Each of eight fixed poles in a small exciter needs a field coil, so 3,200 coils a year.

The pole is 30 wide and 40 long, coated with epoxy 0.25 thick. Measured from the shaft's axis, the yoke's flat is at 104 and the back of the pole's shoe at 90. The shoe is 48 wide and is one piece with the pole, so a finished coil can't be slipped on. The next pole stands 45 degrees away, and its coil needs the same room.

Make 720 ampere-turns at no more than 1.5 A. The eight coils are in series on a regulator that gives up to 140 V. Cooling air passes along the shaft.

720 ampere-turns at 1.5 A means 480 turns. The shoe blocks a ready-made coil, so a needle winds enamelled 0.56 copper straight onto the pole.

The coil is 12.8 high and 15 thick. It lies against the yoke and leaves 1.2 under the shoe for coating and varnish. Its eye is 31.2 x 44: close to the pole at the sides, with 2 free at each end, where the wire turns. Outside it measures 61.2 x 74. At the coil's inner edge the neighbour's half begins 37.8 from the pole's middle, and this coil reaches 30.6.

The pole alone doesn't hold wire 15 deep: its shoe stands out only 9 at each side, and its ends have no flange. Removable formers at both ends guide the wire during winding. Before they come off, the coil's ends are laced with cord through the 2 of free room, and the varnish then bonds the turns.

A mean turn is about 194 long, so one coil has 93 m of wire and 6.6 ohm. Eight make 53 ohm cold and about 70 hot, which takes 105 V at 1.5 A and leaves the regulator a reserve.

The part in build123d (millimetres):

```python
"""Exciter coil. Wound up against the yoke, with room under the pole's shoe.

z = 0 is the coil's face toward the shoe, 91.2 from the shaft's axis; z points to the yoke, and y runs along the shaft.
"""

from build123d import *

EXCITER_L = 40
EXCITER_POLE_W = 30
EXCITER_POLE_R = (90, 104)
EXCITER_BUILD = 15
WINDING_ROOM = 1.2  # between the exciter's windings and its iron: epoxy coat and varnish fill it
CUT = Mode.SUBTRACT
X, Y, Z = Vector(1, 0, 0), Vector(0, 1, 0), Vector(0, 0, 1)
ALL = (-3000, 3000)


def prism(sketch, span, along="Z", mode=Mode.ADD):
    """A sketch of the other two coordinates, extruded along an axis."""
    plane = {"X": Plane.YZ.offset(span[0]), "Y": Plane.XZ.offset(-span[0]), "Z": Plane.XY.offset(span[0])}[along]
    add([Solid.extrude(face, (X, Y, Z)["XYZ".index(along)] * (span[1] - span[0])) for face in (plane * sketch).faces()], mode=mode)


def oblongs(points, width, height, r):
    with BuildSketch() as sketch:
        SlotOverall(max(width, height), 2 * r, rotation=90 * (height > width)) if 2 * r == min(width, height) else RectangleRounded(width, height, r)
    return Sketch([Pos(*p) * sketch.face() for p in points])


EXCITER_COIL_AT = EXCITER_POLE_R[0] + WINDING_ROOM
EXCITER_COIL_H = EXCITER_POLE_R[1] - EXCITER_COIL_AT
width = EXCITER_POLE_W + WINDING_ROOM
length = EXCITER_L + 4
build = EXCITER_BUILD
height = EXCITER_COIL_H
r = 2

with BuildPart() as part:
    prism(oblongs([(0, 0)], width + 2 * build, length + 2 * build, r + build), (0, height))
    prism(oblongs([(0, 0)], width, length, r), ALL, mode=CUT)
    chamfer(part.edges().group_by(Axis.Z)[0] + part.edges().group_by(Axis.Z)[-1], 0.6)

result = part.part
```
